A toy robot wears a flared cap of armour over each shoulder. You have the front half of the right one; a back half meets it at an upright seam. The cap stays still while the arm turns inside.

Datum is the shoulder's axis, 62 mm from the robot's middle, at the seam. The torso offers two lugs, 4 mm thick and centred on the seam, with 2.9 mm holes: one 15 mm inboard and 24 up, the other 8 inboard and 19 down. The back half has matching holes, reached from behind. The torso's rounded flank passes under the cap's inner edge.

The arm begins as a ball of 20.5 mm radius, its centre 8 mm outboard and 2 above the axis. It turns 45 degrees forward and 75 back and must never touch. The front should carry relief and show no fastener. A child may pull it with 67 N. Yearly need: 50,000.

A deep, glossy, coloured shell in this number is an ABS injection moulding. It is pulled straight forward from the seam, with walls of 1.6 mm and 1.5 degrees of draft on the skin.

Two bosses, 5.4 mm across, stop 2 mm short of the seam. With the back half's bosses they clamp the 4 mm lugs, so the torso carries the pull and the seam only closes. Long tapping screws of 2.6 mm come from behind into 2.1 mm pilot holes that end under the skin, so no screw shows in front. The upper hole runs to about 26 mm and, like the lower one, ends 3.2 mm below the surface. At 22 mm it would stop about 7 mm below, and the solid end of its boss, 6 mm thick on a 1.6 mm skin, would draw a sink mark into the gloss. Round the root of each boss a ring of skin, about 1.5 mm wide, is thinned to 1.1 mm from inside, to make up for the plastic that the boss adds there.

The ball's centre is 2 mm off the axis, so it sweeps up to 22.5 mm from it. The armhole is therefore an oval, 23.5 mm deep in front at its narrow end, and it opens outward. A rolled lip stiffens its rim. The inner edge follows the torso's flank with 0.3 mm of room. Two raised ridges and a small ring are moulded on.

The part in CadQuery (millimetres):

```python
"""Armour front right. The origin is the robot's middle at floor height, in the seam; x runs to the robot's left, -y ahead and z up.
The piece is drawn on the left and mirrored, so the datum on the shoulder's axis lies at (-62, 0, 250)."""

import math
import cadquery as cq

WALL = 1.6
DRAFT = 1.5  # of the skins
RIB_DRAFT = 0.75  # of bosses, ribs and end walls
PIN_DRAFT = 0.6  # of pilot holes and journals
REACH = 45  # further than any skin stands from its parting
PLAY = 0.3
PILOT_D, PILOT_DEPTH = 2.1, 27  # deep enough for both holes to end two walls below the surface
BOSS_D = 5.4
ROOT_WALL, ROOT_RING_D = 1.1, 9.6  # the thinned skin round a boss's root
TANG = 4  # thickness of whatever two bosses clamp between them
WAIST_Z, TORSO_TOP = 168, 272
TORSO_ROWS = [(WAIST_Z, -32.5, 32.5, 24, 25, 0.72, 0.62), (180, -36, 36, 24, 28, 0.72, 0.7), (192, -41, 41, 28, 30, 0.72, 0.7), (204, -45, 45, 36, 31, 0.76, 0.66), (220, -49, 49, 39, 32, 0.8, 0.62),
              (238, -48, 48, 38, 32, 0.78, 0.6), (254, -43, 43, 32, 30, 0.68, 0.6), (265, -34, 34, 27, 26, 0.6, 0.58), (TORSO_TOP, -22, 22, 20, 20, 0.55, 0.55)]
TORSO_ENDS = None, (1, "flat")
SHOULDER = (62, 0, 250)
ARMOUR_TILT, ARMOUR_LEAN = 27, 11
ARMOUR_ROWS = [(-36, -22, 24, 29, 24, 0.62), (-20, -26, 35, 31, 28, 0.64), (-6, -28, 39, 32, 28, 0.66), (3, -29, 38, 31, 27, 0.64), (12, -30, 42, 32, 26, 0.62)]
ARMOUR_ENDS = (14, "dome"), (6, "flat")
COLLAR_ROWS = [(-43, -27, 13, 33, 24, 0.76), (-28, -30, 24, 34, 26, 0.74), (-4, -24, 28, 29, 24, 0.62)]
COLLAR_ENDS = (14, "dome"), (18, "dome")
LIP_ROWS = [(0, -29.5, 38.5, 32.3, 28.3, 0.64), (12.6, -31, 43, 33.2, 27, 0.62)]  # the rolled rim of the armhole
LIP_ENDS = (2.5, "flat"), (6, "flat")
ARMHOLE_ROWS = [(1, -16.5, 28, 23.5, 22.5, 0.6), (20, -19, 30, 25, 24, 0.6)]
ARMOUR_RIDGES = [(56, 270, 15, 44, 29, 8), (72, 270, 16, 42, 25, 8)]  # x, z, wide, tall, depth, lean
EMBLEM_X, EMBLEM_Z, EMBLEM_D = 39.5, 267, 9
ARMOUR_SCREWS = [(47, 274), (54, 231)]
UPRIGHT = cq.Plane(origin=(0, 0, 0), xDir=(0, 0, 1), normal=(0, -1, 0))  # rows run up z, lie across x and are pulled along y


def slope(degrees):
    return math.tan(math.radians(degrees))


ARMOUR_AXIS = cq.Plane(origin=SHOULDER, xDir=(1, 0, -slope(ARMOUR_TILT)), normal=(0, -1, 0))


def between(rows, x):
    """The row at x, on smooth curves through the given rows."""
    k = max(0, min(len(rows) - 2, sum(r[0] <= x for r in rows) - 1))
    before, a, b, after = rows[max(k - 1, 0)], rows[k], rows[k + 1], rows[min(k + 2, len(rows) - 1)]
    h = b[0] - a[0]
    t = (x - a[0]) / h
    return [(1 + 2 * t) * (1 - t) ** 2 * p + t * t * (3 - 2 * t) * q + t * (1 - t) * h * ((1 - t) * (q - o) / (b[0] - before[0]) - t * (r - p) / (after[0] - a[0])) for o, p, q, r in zip(before, a, b, after)]


def stations(rows, wall, ends, count):
    """Rows at even steps along the outline, closed at the ends and moved in by the wall."""
    first, last = (r[0] + way * (wall if end else -bool(wall)) for r, way, end in zip((rows[0], rows[-1]), (1, -1), ends))
    fine = []
    for k in range(301):
        x = first + (last - first) * (1 - math.cos(k * math.pi / 300)) / 2
        row, on = between(rows, x), between(rows, x + 0.01)
        y0, y1, high = (row[i] + way * wall * math.hypot(1, (on[i] - row[i]) * 100) for i, way in ((1, 1), (2, -1), (3, -1)))
        y, wide = (y0 + y1) / 2, (y1 - y0) / 2
        for end, inside in zip(ends, (x - first, last - x)):
            if end and inside < (depth := end[0] - wall):
                f = math.sqrt(1 - (1 - inside / depth) ** 2 * (0.98 if end[1] == "dome" else 0.9))
                wide, high = (wide * f, high * f) if end[1] == "dome" else (wide - depth * (1 - f), high - depth * (1 - f))
        fine.append((x, y, wide, high, row[4]))
    run = [0]
    for a, b in zip(fine, fine[1:]):
        run.append(run[-1] + math.hypot(b[0] - a[0], max(abs(b[2] - a[2]), abs(b[3] - a[3]))))
    along = [(s, *r) for s, r in zip(run, fine)]
    return [between(along, run[-1] * k / (count - 1))[1:] for k in range(count)]


def arch(poles):
    """A closed section: a smooth curve of two cubic spans over six poles, and its straight foot."""
    p0, p1, p2, p3, p4, p5 = poles
    curve = cq.Edge.makeSpline(
        [p0, (p2 + p3) * 0.5, p5],
        tangents=[(p1 - p0) * 3, (p3 - p2) * 1.5, (p5 - p4) * 3],
        parameters=[0, 1, 2],
        scale=False,
    )
    return cq.Wire.assembleEdges([curve, cq.Edge.makeLine(p5, p0)])


def half(rows, ends, wall=0.0, at=ARMOUR_AXIS, count=18, lean=RIB_DRAFT):
    """A smooth, drafted half body through rows, in front of the parting. An end is (depth, "dome"), (edge radius, "flat") or None: open.
    With wall: the room inside it, which runs a little past the parting and any open end. lean: the draft of its last end."""
    rows = stations([(*r[:4], r[5]) for r in rows], wall, ends, count)
    sections = []
    for k, (x, y, wide, high, full) in enumerate(rows):
        a, b, part = rows[max(k - 1, 0)], rows[min(k + 1, count - 1)], (x - rows[0][0]) / (rows[-1][0] - rows[0][0])
        steep = min(math.hypot(1, (abs(b[1] - a[1]) + abs(b[2] - a[2])) / (b[0] - a[0])), 3)
        top, tilt = wide - slope(DRAFT) * steep * high, slope(RIB_DRAFT) * (1 - part) - slope(lean) * part
        quarter = [(wide, -0.5 * bool(wall)), (wide + (top - wide) * full, high * full), (top * full * 0.98, high)]
        sections.append(arch([at.toWorldCoords((x + tilt * h, y + w, h)) for w, h in quarter + [(-w, h) for w, h in quarter[::-1]]]))
    return cq.Solid.makeLoft(sections)


def blister(x, z, wide, tall, base, high, lean):
    """Half an ellipsoid, whose foot lies at depth base inside a skin."""
    dome = cq.Solid.makeSphere(1, angleDegrees1=0, angleDegrees2=90).transformGeometry(
        cq.Matrix([[wide / 2, 0, 0, 0], [0, tall / 2, 0, 0], [0, 0, high, 0]])
    )
    foot = cq.Plane(origin=(0, -base, 0), xDir=(1, 0, 0), normal=(0, -1, 0))
    return dome.moved(cq.Location((x, 0, z), (0, 1, 0), lean) * cq.Location(foot))


def rod(start, end, d, draft):
    """A round body that has the diameter d at start and grows by its draft toward end."""
    way = cq.Vector(*end) - cq.Vector(*start)
    return cq.Solid.makeCone(d / 2, d / 2 + way.Length * slope(draft), way.Length, cq.Vector(*start), way)


def group(solids):
    return cq.Workplane("XY").newObject(solids)


def depth_of(skin, x, z):
    """How far a skin stands from the parting at x, z."""
    line = cq.Edge.makeLine(cq.Vector(x, -REACH, z), cq.Vector(x, 0, z))
    return max(abs(v.Y) for v in line.intersect(skin.val()).Vertices())


def bosses(places, gap):
    """Screw bosses of a half shell. gap: what the two clamp between them."""
    return group([rod((x, -gap / 2, z), (x, -REACH, z), BOSS_D, RIB_DRAFT) for x, z in places])


def screw_holes(places, skin):
    """The pilot holes, cored to near the skin but no deeper than PILOT_DEPTH."""
    return group([rod((x, 0, z), (x, -min(depth_of(skin, x, z) - 2 * WALL, PILOT_DEPTH), z), PILOT_D, -PIN_DRAFT) for x, z in places])


def armour_skin(wall=0.0):
    ridges = [blister(x, z, wide - 2.4 * wall, tall - 2.4 * wall, -0.3 * bool(wall), deep - wall, lean) for x, z, wide, tall, deep, lean in ARMOUR_RIDGES]
    return (
        cq.Workplane(obj=half(ARMOUR_ROWS, ARMOUR_ENDS, wall, lean=ARMOUR_LEAN))
        .union(half(COLLAR_ROWS, COLLAR_ENDS, wall))
        .union(half(LIP_ROWS, LIP_ENDS, wall, lean=ARMOUR_LEAN))
        .union(group(ridges))
    )


def armhole(grow=0.01):
    return half(ARMHOLE_ROWS, (None, None), -grow)


def armour_seat():
    return half(TORSO_ROWS, TORSO_ENDS, -PLAY, UPRIGHT, count=22)


def thinned_roots():
    """The extra room round the bosses' roots, where the skin is thinned against sink marks."""
    roots = [rod((x, -TANG, z), (x, -REACH, z), ROOT_RING_D, -RIB_DRAFT) for x, z in ARMOUR_SCREWS]
    return group(roots).combine().intersect(armour_skin(ROOT_WALL))


def emblem(skin):
    """A ring in relief."""
    at = cq.Vector(EMBLEM_X, -depth_of(skin, EMBLEM_X, EMBLEM_Z), EMBLEM_Z)
    spot = cq.Vertex.makeVertex(*at.toTuple())
    normal = min(skin.faces().vals(), key=lambda f: f.distance(spot)).normalAt(at)
    return cq.Solid.makeTorus(EMBLEM_D / 2 - 0.6, 1.3, at - normal, normal)


def make_armour_front_left():
    skin = armour_skin()
    room = armour_skin(WALL).union(thinned_roots()).cut(bosses(ARMOUR_SCREWS, TANG))
    return (
        skin.union(emblem(skin))
        .cut(room)
        .cut(group([armhole(), armour_seat()]))
        .cut(screw_holes(ARMOUR_SCREWS, skin))
    )


piece = make_armour_front_left()

result = piece.mirror("YZ")
```
